For the moving end of a vacuum bellows in a scroll pump: this ring joins the bellows to the back of the orbiting scroll. 3,000 a year.
- Bellows: stainless, ending in a plain cuff 128 mm inside, 0.9 mm thick in five plies and 5 mm long, to be welded vacuum-tight. Folds reach 164 mm diameter directly behind the cuff.
- Scroll: flat face of radius 93, with an O-ring groove from radius 74.5 to 78.5, six M4 threads on radius 88 from 0° every 60°, and 4.06 mm holes on the same radius at 30° and 150° for 4 mm pins.
- The pins set the bellows' angle, and with it the scroll's.
- Air inside the bellows and vacuum outside lift the ring off its face with about 170 N.
- Orbits at 4 mm radius, 1,725 rpm; no plating or grease on the vacuum side.

Since the cuff is stainless and must be welded, the ring is 304 too, ground flat and milled.

The hard part is joining 0.9 mm of thin plies to a thick ring. I cut a groove 4 mm wide and 2.5 deep into the face beside the bore. It leaves a lip 0.9 mm thick, the same as the cuff, so both edges melt together instead of the ring drawing the heat away. The lip is sunk 0.8 mm below the sealing face, to keep the bead off the scroll.

The bore is 129.88 mm, 0.04 mm clear of the cuff all round. With 5.8 mm of thickness, the cuff's full 5 mm lies in the bore and the weld is at its far end, away from the folds.

The flat land from radius 69.8 to 93 covers the O-ring and the screws. Six 4.5 mm holes take M4 screws, at under 30 N each from pressure. The two pin holes are 3.97 mm, a press fit.

The part in OpenSCAD (millimetres):

```openscad
// Front flange.

$fn = 96;

PAD_R = 93;
SLIP = 0.04;
BELLOWS_ID = 128;
PLIES = 5;
PLY = 0.18;
CUFF_L = 5;
CUFF_T = PLIES * PLY;
FLANGE_T = 5.8;
FRONT_BOLTS = 88;
TIMING_ANGLES = [30, 150];
TIMING_TIGHT = 3.97;
FRONT_CUFF_SEAT = BELLOWS_ID / 2 + CUFF_T + SLIP;
TREPAN_W = 4;
TREPAN_H = 2.5;  // leaves a weld lip as thick as the cuff
SCREW_ANGLES = [0:60:300];
SCREW_D = 4.5;
eps = 0.01;


// Through holes, d across, on the radius r.
module holes(d, r, angles) {
    for (a = angles)
        rotate([0, 0, a])
            translate([r, 0, -eps])
                cylinder(d = d, h = FLANGE_T + 2 * eps);
}


// Seals on z = 0. The bellows' cuff lies on the radius seat, and is welded at its far edge to a sunken lip, clear of the folds.
module flange(seat, edge) {
    sunk = FLANGE_T - CUFF_L;
    lip = seat + CUFF_T;
    land = lip + TREPAN_W;

    difference() {
        rotate_extrude($fn = 360)
            polygon([
                [seat, sunk], [lip, sunk],
                [lip, TREPAN_H], [land, TREPAN_H],
                [land, 0], [edge, 0],
                [edge, FLANGE_T], [seat, FLANGE_T]
            ]);
        holes(SCREW_D, FRONT_BOLTS, SCREW_ANGLES);
        holes(TIMING_TIGHT, FRONT_BOLTS, TIMING_ANGLES);
    }
}


flange(FRONT_CUFF_SEAT, PAD_R);
```
